Job: hold the foot of a buoy's beacon mast, just outside the stern corner of a welded aluminium frame.

Measure from the mast's axis, x outboard, and from the top of the frame's rim, z up. The rim's rear face is 10 mm ahead of the axis. The rim is 25 mm high and ends at x = -77, so the mast stands clear of it. A 4 mm gusset from the crossbar meets your part's outer end at x = 14.

The mast is a tube of 14 mm with an 8 mm bore. Its foot stands at z = -16.5 on a rubber grommet that fits an 8 mm hole in a 2 mm wall, and a 3.5 mm cable leaves through it downward. The mast must lift out upward.

A knock on the lamp pushes the foot sideways with 240 N, in any direction. Spray reaches everything here. We build 100 a year.

A square tube gives two walls one above the other, which is what a mast foot needs: the upper one steadies it and the lower one carries it. I saw 116 mm of 20 × 2 mm tube in 6061. It runs from x = -102, so 25 mm lies along the rim for welding, out to x = 14, where the gusset closes it.

The upper wall has a 14.5 mm hole, in which the 14 mm mast slides freely. The lower wall has only the 8 mm hole for the grommet, so the mast can't drop through and its cable doesn't rub on metal.

Even without the gusset, 240 N at 77 mm from the rim's end makes 18.5 N m, or 25 MPa in the tube. That is low enough for 6061 softened by welding. The inner end stays open, so spray runs out. Powder coating follows the welding.

The model, in FreeCAD:

```python
"""Mast arm. The mast drops through its upper wall and stands on the grommet in the lower one.
Here z counts from the tube's mid-height, 10 mm below the top of the frame's rim."""

import FreeCAD as App
import Part
from FreeCAD import Vector

TUBE, TUBE_WALL, TUBE_R = 20, 2, 2.4
ARM_IN, ARM_OUT, ARM_SOCKET, ARM_HOLE = 102, 14, 14.5, 8  # lengths each way from the mast


def rounded_bar(size, radius):
    bar = Part.makeBox(ARM_IN + ARM_OUT, size, size, Vector(-ARM_IN, -size / 2, -size / 2))
    long_edges = [e for e in bar.Edges if e.BoundBox.XLength > size]
    return bar.makeFillet(radius, long_edges)


part = rounded_bar(TUBE, TUBE_R).cut(rounded_bar(TUBE - 2 * TUBE_WALL, TUBE_R - TUBE_WALL))
part = part.cut(Part.makeCylinder(ARM_SOCKET / 2, TUBE))
part = part.cut(Part.makeCylinder(ARM_HOLE / 2, TUBE, Vector(0, 0, -TUBE)))

result = part
Part.show(result)
```
